Sixty of these a year: a hook with which a robot's hand opens a table oven. The oven's handle is a 10 mm bar and takes up to 20 N to pull, toward the robot.

The hook sits on the end of a 16 mm round hub with two M3 threads on the vertical, 4 mm above and below the tool's axis. The threads are 7.5 mm deep, and the screws should enter them by at least 4.5 mm. Behind the hub, the wrist's housing has a radius of 38 mm about the same axis. The bar must lie lower than that, or the door would strike the wrist as it swings. The oven is warm, and the hook is wiped clean after use. It must not let go of the bar when the hand dips or rises slightly.

A strip with one bend does this job. I cut it from 3 mm stainless 304, which stands warmth and wiping. M3 x 8 screws then enter the hub by 5 mm.

The strip is 10 mm wide and reaches 66 mm below the axis. A bar resting on the lip has its top 53 mm down, 15 mm below the wrist's housing.

The lip turns back toward the arm. It is 16 mm over the sheet, so 13 mm is free inside and the whole bar lies over it. The bend is 3 mm inside, tighter than the bar's own 5 mm radius, so the bar settles in the corner.

The weakest section is at the lower screw hole, 54 mm above the pull. There 20 x 54 N mm on (10 - 3.4) x 3² / 6 = 9.9 mm³ gives 109 MPa, about half of yield. The corners at both ends are rounded by 4 mm for the hands that wipe it.

CAD program (FreeCAD, mm):

```python
"""Door hook."""

import math
import FreeCAD as App
import Part
from FreeCAD import Vector

CLEAR = {2.5: 2.9, 3: 3.4, 4: 4.5, 5: 5.5, 6: 6.6, 8: 9, 10: 11}
HOOK_HUB = (29, 16, 8, 2)
HOOK_W, HOOK_TOP, HOOK_DROP, HOOK_LIP = 10, 9, 66, 16  # the right hand pulls the oven's door with it
HOLDER_T = 3
HOLDER_CORNER = 4


def polar(r, angle, z=0):
    return Vector(r * math.cos(math.radians(angle)), r * math.sin(math.radians(angle)), z)


def spread(n, first=0):
    return [first + 360 * k / n for k in range(n)]


def hub_spots(size, z=0):
    return [polar(size[2] / 2, a, z) for a in spread(size[3], 90)]


def bent_angle(top, drop, lip, x=0):
    """A sheet on z = 0, with y up and a lip at its lower edge, seen from the side."""
    t = HOLDER_T
    # both bends share one centre
    cy, cz = 3 * t - drop - t, 2 * t
    k = math.sqrt(0.5)

    def bend(r, start, end):
        return Part.Arc(start, Vector(x, cy - r * k, cz - r * k), end).toShape()

    outer = [Vector(x, -drop, cz), Vector(x, cy, 0)]
    inner = [Vector(x, cy, t), Vector(x, t - drop, cz)]
    return Part.Face(Part.Wire([
        bend(2 * t, *outer),
        *Part.makePolygon([outer[1], Vector(x, top, 0), Vector(x, top, t), inner[0]]).Edges,
        bend(t, *inner),
        *Part.makePolygon([inner[1], Vector(x, t - drop, lip), Vector(x, -drop, lip), outer[0]]).Edges,
    ]))


hook = bent_angle(HOOK_TOP, HOOK_DROP, HOOK_LIP, -HOOK_W / 2).extrude(Vector(HOOK_W, 0, 0))

# round the corners of the upper end, then those of the lip
sides = [e for e in hook.Edges if abs(e.CenterOfMass.x) > HOOK_W / 2 - 0.01]
hook = hook.makeFillet(HOLDER_CORNER, [e for e in sides if e.CenterOfMass.y > HOOK_TOP - 0.01])
sides = [e for e in hook.Edges if abs(e.CenterOfMass.x) > HOOK_W / 2 - 0.01]
hook = hook.makeFillet(HOLDER_CORNER, [e for e in sides if e.CenterOfMass.z > HOOK_LIP - 0.01])

hook = hook.cut([Part.makeCylinder(CLEAR[3] / 2, HOLDER_T + 2, p) for p in hub_spots(HOOK_HUB, -1)])

result = hook
Part.show(result)
```
